The elbow belt of a robot runs in one side of the upper arm, behind a cover that has to seal to IP54 and let the arm breathe through a bought vent with a 12 mm long M6 shank. Taking the elbow axis as origin and y up, the land to seal on is 8 mm wide inside a taut outline round circles of radius 64 at (0, 0) and 50 at (±14, −171), and has M3 threads at (±28, 53), (±60, −4), (±60, −69), (±60, −136) and (±49.4, −200.4); 1.5 mm of foam lies on it, to be squeezed to 1 mm. Above the land stand a pulley round the origin, 7 mm high with an open 29 mm bore, and at (0, −172.5) another pulley, 8.5 mm high, with a shaft end at 13 mm. One such cover goes on each of 1,000 robots a year.

The shaft end sets the depth. It stands 13 mm above the land; with the 1 mm seam, an 18 mm swell and a 3 mm wall, the ceiling is at 16 mm and clears it by 3 mm.

The vent is harder to place, since its boss reaches down to 7 mm above the land, level with the upper pulley's end. I put it at (0, 8), over that pulley's open bore. The boss is 5.3 mm in radius at its tip, so it reaches 13.3 mm from the axis, inside the bore's 14.5 mm.

The cover is moulded in PC-ABS, a light shell for a moving arm, and the vent's thread is tapped afterwards. Feet 1 mm high at the ten screws stop it on the metal and so fix the foam's squeeze. The heads lie in wells that open toward the rim and draw with the mould.

The model, in CadQuery:

```python
"""Vented arm cover. The elbow axis stands at x = 0, y = 450; z = 0 is the cover's rim, 1 mm above the land, and z points out of the arm."""

import math
import cadquery as cq

ARM_LENGTH = 450
DRAFT = math.tan(math.radians(1.3))
SEAM = 1
CLEARANCE = 3.4
HEAD = 5.5  # ISO 4762
ARM_DEPTH = 64
FORK_LOW = 229
FORK_CORNER = 50
PRONG = [(0, ARM_LENGTH, ARM_DEPTH), (FORK_CORNER - ARM_DEPTH, FORK_LOW + FORK_CORNER, FORK_CORNER), (ARM_DEPTH - FORK_CORNER, FORK_LOW + FORK_CORNER, FORK_CORNER)]
PRONG_CROWN = [(0, ARM_LENGTH, 36), (-10, 283, 26), (10, 283, 26)]

COVER_WALL, WELL_FLOOR, COVER_INSET = 3, 3, 0.3
SCREW_EDGE = 4
GATE_FLAT = (4, 1.5)  # on the rim of each cover
VENT_THREAD, VENT_LENGTH = 6, 12
ROUND_SWELL = [(0, 0), (0.015, 0.14), (0.08, 0.33), (0.22, 0.56), (0.43, 0.77), (0.7, 0.92), (1, 1)]  # share of the way to the crown, share of the depth
DEPTH = 18
EDGE = 28  # width of the sloping band
SCREW = 3
NEAR = [(s * u, v) for s in (1, -1) for u, v in [(28, 503), (60, 446), (60, 381), (60, 314), (49, 250)]]  # the screws stand next to these places
VENT = (0, ARM_LENGTH + 8)


def turned(u, v, z, angle):
    """A workplane at u, v, z with its x turned by the angle."""
    return cq.Workplane(cq.Plane((u, v, z), (*polar(1, angle), 0), (0, 0, 1)))


def polar(r, angle, u=0, v=0):
    return u + r * math.cos(math.radians(angle)), v + r * math.sin(math.radians(angle))


def band_arcs(circles, inset=0):
    """A taut band round circles (u, v, radius), counter-clockwise: each arc as its centre, radius and two angles."""
    leaves = [math.degrees(math.atan2(v2 - v, u2 - u) - math.acos((r - r2) / math.hypot(u2 - u, v2 - v))) for (u, v, r), (u2, v2, r2) in zip(circles, circles[1:] + circles[:1])]
    return [(u, v, r - inset, leaves[k - 1], leaves[k - 1] + (leaves[k] - leaves[k - 1]) % 360) for k, (u, v, r) in enumerate(circles)]


def band(z, circles, inset=0):
    arcs = [[polar(r, t, u, v) for t in (a, (a + b) / 2, b)] for u, v, r, a, b in band_arcs(circles, inset)]
    path = cq.Workplane("XY", origin=(0, 0, z)).moveTo(*arcs[0][0]).threePointArc(*arcs[0][1:])
    for start, middle, end in arcs[1:]:
        path = path.lineTo(*start).threePointArc(middle, end)
    return path.close()


def blend(first, second, share):
    return [tuple(a + (b - a) * share for a, b in zip(p, q)) for p, q in zip(first, second)]


def on_band(circles, inset, u, v):
    """The place next to u, v that lies so far inside a band, and the way out from it."""
    ways = [(cu, cv, r, a + (b - a) * k / 90) for cu, cv, r, a, b in band_arcs(circles) for k in range(91)]
    beyond, angle = max(((u - cu) * polar(1, t)[0] + (v - cv) * polar(1, t)[1] - r, t) for cu, cv, r, t in ways)
    return *polar(-beyond - inset, angle, u, v), angle


def even(rows, count):
    """Rows at even steps, on curves that pass through the given ones and never overshoot them."""
    steps = [math.dist(a[:3], b[:3]) for a, b in zip(rows, rows[1:])]
    rates = [[(v - u) / h for u, v in zip(a, b)] for a, b, h in zip(rows, rows[1:], steps)]
    slopes = [rates[0], *([2 * p * q / (p + q) if p * q > 0 else 0 for p, q in zip(a, b)] for a, b in zip(rates, rates[1:])), rates[-1]]
    out = []
    for i in range(count):
        s, k = i * sum(steps) / (count - 1), 0
        while k < len(steps) - 1 and s > steps[k]:
            s, k = s - steps[k], k + 1
        t, h = s / steps[k], steps[k]
        out.append([(1 + 2 * t) * (1 - t) ** 2 * a + t * (1 - t) ** 2 * h * p + t * t * (3 - 2 * t) * b + t * t * (t - 1) * h * q for a, b, p, q in zip(rows[k], rows[k + 1], slopes[k], slopes[k + 1])])
    return out


def swell(wall=0):
    """The cover's outside or, with a wall, the room under it."""
    steps, wires = even(ROUND_SWELL, 12), []
    for k, (share, rise) in enumerate(steps):
        (s0, r0), (s1, r1) = steps[max(k - 1, 0)], steps[min(k + 1, len(steps) - 1)]
        slope = math.atan2((r1 - r0) * DEPTH, (s1 - s0) * EDGE)
        level = rise * DEPTH - wall * math.cos(slope) - (0.5 if wall and k == 0 else 0)
        wires.append(band(level, blend(PRONG, PRONG_CROWN, share), COVER_INSET + wall * math.sin(slope)).val())
    return cq.Workplane(obj=cq.Solid.makeLoft(wires))


def drafted_slot(u, v, angle, z, height, r):
    """A slot from a screw outward, with radius r at its foot, that widens upward."""
    wide = r + DRAFT * height
    return (
        turned(u, v, z, angle)
        .center(6, 0)
        .slot2D(12 + 2 * r, 2 * r)
        .workplane(offset=height)
        .slot2D(12 + 2 * wide, 2 * wide)
        .loft(ruled=True, combine=False)
    )


def cover_gate(screws):
    """The outermost place on the rim that lies furthest from the screws; x points outward."""
    spots = [(polar(r, angle, u, v), angle) for u, v, r, a, b in band_arcs(PRONG, COVER_INSET) for angle in (0, 90, 180, 270) if (angle - a + 1e-6) % 360 <= b - a + 2e-6]
    (u, v), angle = max(spots, key=lambda spot: min(math.dist(spot[0], p[:2]) for p in screws))
    return turned(u, v, 0, angle)


cover_screws = [on_band(PRONG, SCREW_EDGE, u, v) for u, v in NEAR]
well_r = HEAD / 2 + 0.7
wide, high = GATE_FLAT

# Each screw clamps through a foot, which stands in a notch of the gasket.
feet = cq.Workplane("XY")
for u, v, angle in cover_screws:
    foot = turned(u, v, -SEAM, angle).center(5, 0).rect(12, 2 * SCREW).extrude(SEAM).edges("|Z").fillet(1)
    feet = feet.add(foot)
feet = feet.combine().intersect(band(-SEAM, PRONG, COVER_INSET + 0.2).extrude(SEAM))

# The cover as a solid, with its feet and its screw wells
outside = swell().union(feet)
outside = outside.union(cover_gate(cover_screws).center(-0.7, 0).rect(1.6, wide).extrude(high))
for u, v, angle in cover_screws:
    outside = outside.cut(drafted_slot(u, v, angle, WELL_FLOOR, DEPTH, well_r))
outside = outside.cut(
    cq.Workplane("XY", origin=(0, 0, -SEAM))
    .pushPoints([p[:2] for p in cover_screws])
    .circle(CLEARANCE / 2)
    .extrude(SEAM + WELL_FLOOR + 1)
)

# The room under the cover, less the bosses round its wells and its vent
room = swell(COVER_WALL)
for u, v, angle in cover_screws:
    room = room.cut(drafted_slot(u, v, angle, -3, DEPTH + 3, well_r + 2.4 - 3 * DRAFT))
vent_boss = (
    cq.Workplane("XY", origin=(*VENT, DEPTH - VENT_LENGTH))
    .circle(5.3)
    .workplane(offset=VENT_LENGTH - COVER_WALL + 1)
    .circle(5.5)
    .loft(ruled=True)
)
room = room.cut(vent_boss)

vent_hole = cq.Workplane("XY", origin=(*VENT, DEPTH)).circle(VENT_THREAD / 2).extrude(-VENT_LENGTH - 1)

result = outside.cut(room).cut(vent_hole)
```
